- Underside of a 130 g folding quadcopter; 100,000 a year; dry use, 1 m falls.
- Datum: centre, on the ground; x right, y nose, z up (mm).
- Arms: vertical hinges at ±49, ±58; bore 6.4, root z 22.05–32.95. Open 30° from x; fold 120° toward the waist. Lift 0.6 N, 41 out.
- Detent leaf per hinge, 5 high: eyes 5.06, 14.7 inboard on the open arm's line; and 2.36, 23.7 inboard, 7.6 to the fold side.
- Upper shell: meets at z 28.5; 4.1 posts on the hinge axes reach down to z 28.
- Battery: 30.8 wide, z 10.6–22.5, slides from the tail to y 5. Plug 12 × 3 × 8 at −7.2, 7.5, 12.8.
- Camera: axis y 60.5, z 18; round pivot 5.2 right, fixed square horn 4.4 left, x 14.5–16.8; swing radius 14.4.
- Flight board: holes ±18.7, y −3 (on roof ears, underside z 23.7) and 27 (z 25).
- Belly housing: 39.4 × 48.3, y −5 to 43.3, top z 8.5; screws ±21.6, 19.7.
- Nose lens: 26.8 × 5, back y 77.4, base z 26.4.

Everything in the aircraft hangs on this piece, and most of it is laid in from above. I mould it in ABS with 0.9 mm walls, and the tool opens along z. The arm forks, tail and camera seats are openings where the mould halves meet, so no slides are needed.

Each hinge is a hollow post, 6.2 mm at its foot, which leaves 0.1 mm a side in the arm. The upper shell's post enters it, and a screw from below ties the two. The ends of the fork opening stop the arm. They lean back 1°, so that the arm bears low, where a buttress ties the open stop to the floor.

The camera seats are open at the top: one round, and one square to hold the horn still. Upright ribs guide the battery with about 0.3 mm a side and carry its roof. The plug's holder is off centre with the plug, so an upside-down battery can't connect.

CAD program (build123d, mm):

```python
"""Lower shell."""

import math
from functools import cache
from build123d import *

WALL = 0.9  # ABS shells
DRAFT = 1.2
CORE_DRAFT = 0.6  # bosses, ribs and bores
SCREW = {
    1.4: dict(clear=1.6, pilot=1.1, sink=3.1, boss=3.2, head=2.7, high=1.16),
    1.7: dict(clear=1.9, pilot=1.3, sink=3.6, boss=3.8, head=3.2, high=1.41),
    2.0: dict(clear=2.2, pilot=1.55, sink=4.2, boss=4.1, head=3.8, high=1.66),
}
SMALL, MEDIUM, LARGE = SCREW.values()
PILOT_DEPTH = 6
PLAY, LEAD_IN = 0.1, 0.3  # a side, where one moulding seats in another; chamfers
HINGE_X, HINGE_Y = 49, 58
ARM_ANGLE = 30
FOLD = 120  # toward the waist
CORNERS = {"front right": (1, 1), "front left": (-1, 1), "rear left": (-1, -1), "rear right": (1, -1)}
TILT_Y = 60.5
TILT_Z = 18
PLINTH_Z, BELLY_Z, STUB_Z, SEAM_Z, DECK_Z = 8.5, 9, 21, 28.5, 34
BELLY = [(15.9, -66.5), (16.3, -55), (16.5, -30), (16.4, 29.5)]
KEEL = [(18.4, -67), (21.5, -56), (23.4, -30), (26.8, 39)]
CHINE = [(19, -67.6), (22.1, -56), (24, -30), (27, 11.5), (27.8, 12.3), (28, 38), (26.5, 60), (25.5, 66), (13.5, 75.7)]
BELT = [(20.3, -68), (22.8, -56), (24.5, -30), (27.6, 11.5), (32.5, 16), (32.7, 38), (31.2, 60), (29.8, 68.5), (15.2, 80.4)]
NOSE_BLENDS = (9, 5)  # radii of the last two corners
PLINTH = [(19.9, -6.5), (21, -5.4), (21, 30), (20, 31.5), (20, 50), (18, 57)]
PLINTH_LIP = 0.8  # height of the rim round the belly housing and its ears
TAIL_SLOT, TAIL_Y, FIN_Z = 15.7, -54, 15
GROOVES, GROOVE_PITCH, GROOVE_WIDTH, GROOVE_DEPTH, GROOVE_Y = 9, 2.55, 1.55, 0.6, (-50, -7.8)
RIB_Z = 8.3
BODY_SCREWS = [(19.6, -54.3), (20.3, -17.5), (24.2, 35.5)]
SCREW_SEAT_Z = 26.4
EAR_X, EAR_Y, EAR_PAD = 21.6, 19.7, 7.2
WINDOW = (15.8, 10.4, 42.9)  # half width and ends of the opening over the video board
SPRUE_PIP = (0, 7.6, 3)  # x, y, diameter; under the belly housing
STUB = [(-27, 12.4), (1, 9.2), (6.7, 5), (9.5, 0), (6.7, -5), (1, -9.2), (-40, -12.3)]
STUB_SCREW_U, STUB_POST_U, STUB_POST_HOLE = -14.7, -23.7, 2.3
STUB_BOSS, STUB_POST, STUB_BOSS_Z, STUB_SEAT_Z = 4.9, 4.1, 27.2, 26
PIVOT, PIVOT_STEP_Z = 6.2, 28
STOP_BUTTRESS = [(-1.5, 7.3), (2, 6.6), (3.9, 5.6), (4.2, 4.8), (7, 4.8), (1, 9.2), (-1.5, 9.5)]
STOP_RELIEF = 1  # degrees that a stop leans away from the arm, so that it bears at its foot
FINGER_PEG = 2.2
FINGER_PEG_AT = (STUB_POST_U, -7.6)
FINGER_PEG_HIGH = 3.5
CLIP, CLIP_SLOT, CLIP_Z = (1.2, 2.8), 1, (27.7, 31.4)
BAY_HALF, BAY_Y, BAY_CORNER = 14.5, (44.5, 75.3), 3
CHEEK = [(13, 11.5), (18.5, 11.5), (19.1, 10.3), (20.6, 10.1), (21.1, 8.9), (22.4, 8.6), (23, 7), (24, 0)]
CHEEK_ROOM = [(13, 11.5), (18.4, 11.5), (22.9, 7), (24, 0)]
CRADLE_X = 16.8
WIRE_NOTCH, WIRE_SILL_Z = (-6, 15.9, 42, 48.8), 11.4
TRUNNION = 5.2
HORN = 4.4
POD_HALF = 19.7
POD_Y = (-5, 43.3)
POD_CORNER = 2
EAR = 5.4
FLIGHT_Z = 25
FLIGHT_HOLES = [(sx * 18.7, y) for y in (-3, 27) for sx in (1, -1)]
NOSE_LENS = (26.8, 5, 3.5)
NOSE_LENS_Y = 77.4
NOSE_LENS_Z = 26.4
CASE_Y = (-54, 5)
SOCKET_X = -7.2
PLUG = (12, 3, 8)
PLUG_Y = 7.5
PLUG_Z = 12.8
GUIDE_Y, FLOOR_RAMP = (-44, -30, -10), 3
ROOF_Z = 23.7
FORK_PLAY = 0.15  # above and below the root
ARM_Z = STUB_Z + WALL + FORK_PLAY
ARM_SEAM_Z = 27.5
ARM_TOP_Z = DECK_Z - WALL - FORK_PLAY
BEAM, CAP_LEAN = [(0, 5.7), (16, 5.7), (26, 6.6)], 0.7


def rise(angle, run=1):
    return run * math.tan(math.radians(angle))


def polar(radius, angle):
    return radius * math.cos(math.radians(angle)), radius * math.sin(math.radians(angle))


def both_sides(half):
    """A closed outline from its right half."""
    return half + [(-x, y) for x, y in reversed(half)]


def mirrored(spots):
    return [(sx * x, y) for x, y in spots for sx in (1, -1)]


def rectangle(x0, x1, y0, y1):
    return [(x0, y0), (x1, y0), (x1, y1), (x0, y1)]


def on_stub(u, v, corner=(1, 1)):
    """Where a point of a stub lies in plan."""
    c, s = polar(1, ARM_ANGLE)
    return corner[0] * (HINGE_X + u * c - v * s), corner[1] * (HINGE_Y + u * s + v * c)


def on_stubs(u):
    return [on_stub(u, 0, corner) for corner in CORNERS.values()]


def sides(outline):
    return list(zip(outline, outline[1:] + outline[:1]))


def sense(outline):
    return 1 if sum(a[0] * b[1] - a[1] * b[0] for a, b in sides(outline)) > 0 else -1


def inward(outline):
    """The normal of each side that points into the outline."""
    way = sense(outline)
    return [(way * (a[1] - b[1]) / math.dist(a, b), way * (b[0] - a[0]) / math.dist(a, b)) for a, b in sides(outline)]


def inset(outline, by):
    """The outline with its sides moved in, all alike or each by its own amount."""
    by, normals, moved = by if isinstance(by, list) else [by] * len(outline), inward(outline), []
    for k, (x, y) in enumerate(outline):
        (ax, ay), (bx, by_), a, b = normals[k - 1], normals[k], by[k - 1], by[k]
        turn = ax * by_ - ay * bx
        moved.append((x + (a * by_ - b * ay) / turn, y + (ax * b - bx * a) / turn) if abs(turn) > 0.15 else (x + (a * ax + b * bx) / 2, y + (a * ay + b * by_) / 2))
    return moved


def lofted(levels, corner=0, blends=()):
    """A solid through outlines at their heights; corner rounds all its upright edges, blends (number and radius) only some."""
    with BuildPart() as body:
        for outline, z in levels:
            with BuildSketch(Plane.XY.offset(z)) as level:
                Polygon(*outline[::sense(outline)], align=None)
                if corner:
                    fillet(level.vertices(), corner)
                for k, r in blends:
                    fillet(level.vertices().sort_by_distance(outline[k])[0], r)
        loft(ruled=True)
    return body.part


def drafted(outline, z0, z1, draft=DRAFT, corner=0):
    """A prism that has the outline at z0 and narrows toward z1; it widens if the draft is negative."""
    return lofted([(outline, z0), (inset(outline, rise(draft, abs(z1 - z0))), z1)], corner)


def sloped(low, z0, high, z1, wall, bottom, top, blends=()):
    """What lies a wall inside the sides that run from one outline to the other, between two heights."""
    leans = [((c[0] + d[0] - a[0] - b[0]) * n[0] + (c[1] + d[1] - a[1] - b[1]) * n[1]) / (2 * (z1 - z0)) for (a, b), (c, d), n in zip(sides(low), sides(high), inward(high))]
    walls = [wall * math.hypot(1, lean) for lean in leans]
    low, high = inset(low, walls), inset(high, walls)
    return lofted([([(a[0] + (b[0] - a[0]) * t, a[1] + (b[1] - a[1]) * t) for a, b in zip(low, high)], z) for z in (bottom, top) for t in [(z - z0) / (z1 - z0)]], 0, blends)


def pin(d, z0, z1, draft=CORE_DRAFT):
    """A round that is d across at z0 and narrows toward z1; it widens if the draft is negative."""
    r0, r1, base = d / 2, d / 2 - rise(draft, abs(z1 - z0)), Plane.XY.offset(min(z0, z1))
    if not draft:
        return Solid.make_cylinder(r0, abs(z1 - z0), base)
    return Solid.make_cone(*((r0, r1) if z1 > z0 else (r1, r0)), abs(z1 - z0), base)


def block(x0, x1, y0, y1, z0, z1):
    return Solid.make_box(x1 - x0, y1 - y0, z1 - z0, Plane((x0, y0, z0)))


def rib(x0, x1, y0, y1, tip, root):
    return drafted(rectangle(x0, x1, y0, y1), tip, root, -CORE_DRAFT)


def turned(profile):
    """A solid of revolution about z from a profile of radius and height."""
    with BuildPart() as body:
        with BuildSketch(Plane.XZ):
            Polygon(*profile[::sense(profile)], align=None)
        revolve(axis=Axis.Z)
    return body.part


def wire_clip(foot):
    """A fork that pinches leads which run along x."""
    (thick, wide), (low, high) = CLIP, CLIP_Z
    with BuildPart() as clip:
        add(rib(-thick / 2, thick / 2, -wide / 2, wide / 2, high, foot))
        with BuildSketch(Plane.YZ):
            mouth = CLIP_SLOT / 2 + rise(CORE_DRAFT, high - low)
            Polygon(*both_sides([(CLIP_SLOT / 2, low), (mouth, high - LEAD_IN), (mouth + LEAD_IN, high)]), align=None)
        extrude(amount=thick, both=True, mode=Mode.SUBTRACT)
    return clip.part


def nose_blends(half, wall):
    """The rounded corners of an outline whose right half ends at the nose."""
    return [(k, r - wall) for n, r in enumerate(reversed(NOSE_BLENDS)) for k in (len(half) - 1 - n, len(half) + n)]


def stub_outline(corner, tuck=0):
    return inset([on_stub(u, v, corner) for u, v in STUB], tuck)


def fork_gap(corner, floor):
    """What the arm sweeps in a stub: its two ends are the stops, open and folded, which meet the arm at the floor and the cap at the roof."""
    lean = DRAFT if floor < SEAM_Z else math.degrees(math.atan2(CAP_LEAN, ARM_TOP_Z - ARM_SEAM_Z))
    half, reach = BEAM[0][1] - rise(lean, ARM_SEAM_Z - ARM_Z), 13
    along, across = polar(1, -FOLD), polar(half, -FOLD - 90)
    far = (across[0] + 19 * along[0], across[1] + 19 * along[1])
    outline = [(0, half), (reach, half), (reach, far[1]), far, across]
    return drafted([on_stub(u, v, corner) for u, v in outline], floor, floor + math.copysign(8, SEAM_Z - floor), -lean - STOP_RELIEF)


def stop_buttresses(floor):
    """They tie the open stops into the floor or the roof."""
    with BuildPart() as stops:
        for c in CORNERS.values():
            add(drafted([on_stub(u, v, c) for u, v in STOP_BUTTRESS], SEAM_Z, floor, -CORE_DRAFT))
            add(fork_gap(c, floor), mode=Mode.SUBTRACT)
    return stops.part


def tail_slot():
    return rib(-TAIL_SLOT, TAIL_SLOT, BELT[0][1] - 4, TAIL_Y, BELLY_Z - 1, SEAM_Z + 1)


def camera_bay(wall=0):
    half = BAY_HALF + wall + 0.2
    return drafted(rectangle(-half, half, BAY_Y[0] - wall, BAY_Y[1] + wall), 5, STUB_Z + wall if wall else SEAM_Z + 1, DRAFT * 0.7, BAY_CORNER + wall)


def cheek(profile, top):
    """Half a stepped disc about the tilt axis, carried on up to the stubs."""
    outline = [(x, TILT_Y + r) for x, r in profile] + [(x, TILT_Y - r) for x, r in reversed(profile[:-1])]
    with BuildPart() as body:
        with BuildSketch(Plane.XY.offset(TILT_Z)):
            Polygon((profile[0][0], TILT_Y), *[(x, TILT_Y + r) for x, r in reversed(profile)], align=None)
        revolve(axis=Axis((0, TILT_Y, TILT_Z), (-1, 0, 0)), revolution_arc=180)
        add(drafted(outline, TILT_Z, top, -DRAFT))
    return body.part


@cache
def lower_body(wall=0):
    """The lower shell's outside, or the room a wall inside it."""
    floor, rim = STUB_Z + wall, SEAM_Z + bool(wall)
    with BuildPart() as body:
        # Keel, with the tail swept up to two fins
        add(sloped(both_sides(BELLY), BELLY_Z, both_sides(KEEL), STUB_Z, wall, BELLY_Z + wall, floor))
        with BuildSketch(Plane.YZ):
            sweep = (FIN_Z - BELLY_Z) / (TAIL_Y - KEEL[0][1])
            knee = BELLY_Z + wall * math.hypot(1, sweep)
            Polygon((TAIL_Y + 6, knee - 6 * sweep), (TAIL_Y - 16, knee + 16 * sweep), (TAIL_Y - 16, 0), align=None)
        extrude(amount=30, both=True, mode=Mode.SUBTRACT)
        if wall:
            # The floor over the grooves, with a ramp for the battery's nose
            with BuildSketch(Plane.YZ):
                start, end, high = GROOVE_Y[0] - wall, PLINTH[0][1] + 2, BELLY_Z + GROOVE_DEPTH + wall
                Polygon((start - FLOOR_RAMP, 0), (end, 0), (end, high), (start, high), (start - FLOOR_RAMP, BELLY_Z + wall), align=None)
            extrude(amount=GROOVES * GROOVE_PITCH / 2 + wall, both=True, mode=Mode.SUBTRACT)
        # Tray and stubs
        add(sloped(both_sides(CHINE), STUB_Z, both_sides(BELT), SEAM_Z, wall, floor, rim, nose_blends(BELT, wall)))
        add([sloped(stub_outline(c, rise(DRAFT, SEAM_Z - STUB_Z)), STUB_Z, stub_outline(c), SEAM_Z, wall, floor, rim) for c in CORNERS.values()])
        # Plinth of the belly housing, and the camera's cheeks
        add(drafted(inset(both_sides(PLINTH), wall), PLINTH_Z + wall, floor, -DRAFT))
        right = cheek([(x - wall * (k > 1) - 0.4 * wall * (k == 1), max(r - wall * (k < 2) - 0.4 * wall * (k == 2), 0)) for k, (x, r) in enumerate(CHEEK_ROOM)] if wall else CHEEK, floor)
        add([right, right.mirror(Plane.YZ)])
        if not wall:
            with Locations(*mirrored([(EAR_X, EAR_Y)])):
                add(pin(EAR_PAD, PLINTH_Z, STUB_Z - 1, -DRAFT))
        add(camera_bay(wall), mode=Mode.SUBTRACT)
    return body.part


def lower_sinks():
    """Counterbores of the lower shell: places, diameter, seat, and the hole above it."""
    return [(mirrored(BODY_SCREWS), MEDIUM["sink"], SCREW_SEAT_Z, MEDIUM["clear"]), (on_stubs(0), LARGE["sink"], SCREW_SEAT_Z, LARGE["clear"]),
            (on_stubs(STUB_SCREW_U), SMALL["sink"], STUB_SEAT_Z, SMALL["clear"]), (on_stubs(STUB_POST_U), STUB_POST_HOLE, STUB_SEAT_Z, 0)]


def cradle_slots():
    """A square seat for the servo's horn on the left, a round one for the trunnion on the right."""
    with BuildPart() as slots:
        with BuildSketch(Plane.YZ.offset(BAY_HALF - 1)):
            with Locations((TILT_Y, TILT_Z)):
                seat = TRUNNION / 2 + PLAY
                Circle(seat)
                Polygon((-seat, 0), (seat, 0), (seat + 0.2, 5), (-seat - 0.2, 5), align=None)
        extrude(amount=CRADLE_X - BAY_HALF + 1.5)
        add(drafted(rectangle(-CRADLE_X - PLAY, 1 - BAY_HALF, TILT_Y - (HORN + PLAY) / 2, TILT_Y + (HORN + PLAY) / 2), TILT_Z - HORN / 2, TILT_Z + 5, -CORE_DRAFT))
    return slots.part


def lens_notch(way):
    """Half the seat of the nose lens: way is 1 in the upper shell and -1 in the lower."""
    half = NOSE_LENS[0] / 2 + PLAY
    return rib(-half, half, NOSE_LENS_Y - 0.1, NOSE_LENS_Y + 5, NOSE_LENS_Z + (NOSE_LENS[1] + 2 * PLAY) * (way > 0), SEAM_Z - way)


def wire_notch():
    return rib(*WIRE_NOTCH, WIRE_SILL_Z, STUB_Z + 2)


@cache
def make_lower_shell():
    plug_x, plug_y, floor = PLUG[0] / 2 + PLAY, (PLUG_Y - PLUG[1] / 2, PLUG_Y + PLUG[1] / 2 + PLAY), STUB_Z + WALL
    with BuildPart() as inside:
        for spots, d, top in ((mirrored(BODY_SCREWS), MEDIUM["sink"] + 2 * WALL, SEAM_Z), (FLIGHT_HOLES[:2], MEDIUM["boss"], ROOF_Z), (FLIGHT_HOLES[2:], MEDIUM["boss"], FLIGHT_Z),
                              (mirrored([(EAR_X, EAR_Y)]), MEDIUM["boss"] + 1, 16), (on_stubs(STUB_SCREW_U), STUB_BOSS, STUB_BOSS_Z), (on_stubs(STUB_POST_U), STUB_POST, STUB_BOSS_Z)):
            with Locations(*spots):
                add(pin(d, top, PLINTH_Z, -CORE_DRAFT))
        add(stop_buttresses(floor))
        # Battery guides, which also carry its roof; inner walls of the fins; camera cradles
        for sx in (1, -1):
            add([rib(*sorted((sx * TAIL_SLOT, sx * KEEL[2][0])), y - WALL / 2, y + WALL / 2, ROOF_Z, PLINTH_Z) for y in GUIDE_Y])
            add(rib(*sorted((sx * TAIL_SLOT, sx * (TAIL_SLOT + WALL + 0.25))), -70, TAIL_Y, SEAM_Z, PLINTH_Z))
            add(rib(*sorted((sx * (BAY_HALF + 0.3), sx * (CRADLE_X + (WALL + 0.15 if sx < 0 else -0.2)))), TILT_Y - 4, TILT_Y + 4, floor, 6))
        # Plug holder: it lies off centre, so that the battery only mates the right way up
        with Locations((SOCKET_X, 0)):
            add(rib(-plug_x - 1, plug_x + 1, CASE_Y[1] + PLAY, plug_y[1] + 1, PLUG_Z + 6, PLINTH_Z))
            add([rib(-plug_x, plug_x, *plug_y, PLUG_Z, SEAM_Z), rib(1.5 - plug_x, plug_x - 1.5, plug_y[0] - 2, plug_y[1] - PLAY, PLINTH_Z + WALL, SEAM_Z)], mode=Mode.SUBTRACT)
        add(lower_body(WALL / 2), mode=Mode.INTERSECT)
    with BuildPart() as shell:
        add(lower_body())
        add(lower_body(WALL), mode=Mode.SUBTRACT)
        add([fork_gap(c, floor) for c in CORNERS.values()], mode=Mode.SUBTRACT)
        add(inside.part)
        # Pegs for the detent fingers' tails, and clips for the arms' leads
        with Locations(*[on_stub(*FINGER_PEG_AT, c) for c in CORNERS.values()]):
            r, tip = FINGER_PEG / 2, floor + FINGER_PEG_HIGH
            add(turned([(0, floor), (r + rise(CORE_DRAFT, FINGER_PEG_HIGH), floor), (r, tip - LEAD_IN), (r - LEAD_IN, tip), (0, tip)]))
        with Locations(*[Location(spot, 90) for spot in on_stubs(STUB_POST_U)]):
            add(wire_clip(STUB_BOSS_Z))
        with Locations(*on_stubs(0)):
            r = PIVOT / 2 - rise(CORE_DRAFT, ARM_TOP_Z - ARM_Z)
            add(turned([(0, floor), (PIVOT / 2, floor), (r, ARM_TOP_Z - LEAD_IN), (r - LEAD_IN / 2, ARM_TOP_Z), (0, ARM_TOP_Z)]))
            add(pin(LARGE["boss"] + 0.15, PIVOT_STEP_Z, DECK_Z, -CORE_DRAFT), mode=Mode.SUBTRACT)
        add([tail_slot(), cradle_slots(), wire_notch(), lens_notch(-1), block(-WINDOW[0], WINDOW[0], *WINDOW[1:], PLINTH_Z - 1, PLINTH_Z + WALL + 0.3)], mode=Mode.SUBTRACT)
        # Ribbed belly
        with BuildSketch(Plane.XY.offset(BELLY_Z + GROOVE_DEPTH)):
            with Locations((0, sum(GROOVE_Y) / 2)):
                RectangleRounded((GROOVES - 1) * GROOVE_PITCH + GROOVE_WIDTH, GROOVE_Y[1] - GROOVE_Y[0], 1)
        extrude(amount=-1, mode=Mode.SUBTRACT)
        with BuildSketch(Plane.XY.offset(BELLY_Z + GROOVE_DEPTH)):
            with Locations((0, sum(GROOVE_Y) / 2)), GridLocations(GROOVE_PITCH, 1, GROOVES - 1, 1):
                Rectangle(GROOVE_PITCH - GROOVE_WIDTH, GROOVE_Y[1] - GROOVE_Y[0])
        extrude(amount=RIB_Z - BELLY_Z - GROOVE_DEPTH)
        # Rim that seats the belly housing
        with BuildSketch(Plane.XY.offset(PLINTH_Z)):
            Polygon(*both_sides(PLINTH[:3]), align=None)
            with Locations(*mirrored([(EAR_X, EAR_Y)])):
                Circle(EAR_PAD / 2)
            with Locations((0, sum(POD_Y) / 2)):
                RectangleRounded(2 * (POD_HALF + PLAY), POD_Y[1] - POD_Y[0] + 2 * PLAY, POD_CORNER, mode=Mode.SUBTRACT)
            with Locations((0, EAR_Y)):
                SlotCenterToCenter(2 * EAR_X, EAR + 2 * PLAY, mode=Mode.SUBTRACT)
        extrude(amount=-PLINTH_LIP)
        with Locations(SPRUE_PIP[:2]):
            add(pin(SPRUE_PIP[2], PLINTH_Z, TILT_Z - CHEEK[0][1], 3))
        # Screw holes
        for spots, d, seat, through in lower_sinks():
            with Locations(*spots):
                add(pin(d, seat, BELLY_Z, -CORE_DRAFT), mode=Mode.SUBTRACT)
                if through:
                    add(pin(through, seat, SEAM_Z, 0), mode=Mode.SUBTRACT)
        with Locations(*FLIGHT_HOLES):
            add(pin(MEDIUM["pilot"], FLIGHT_Z, FLIGHT_Z - PILOT_DEPTH, 0), mode=Mode.SUBTRACT)
        with Locations(*mirrored([(EAR_X, EAR_Y)])):
            add(pin(MEDIUM["pilot"], PLINTH_Z, PLINTH_Z + PILOT_DEPTH, 0), mode=Mode.SUBTRACT)
    return shell.part


result = make_lower_shell()
```
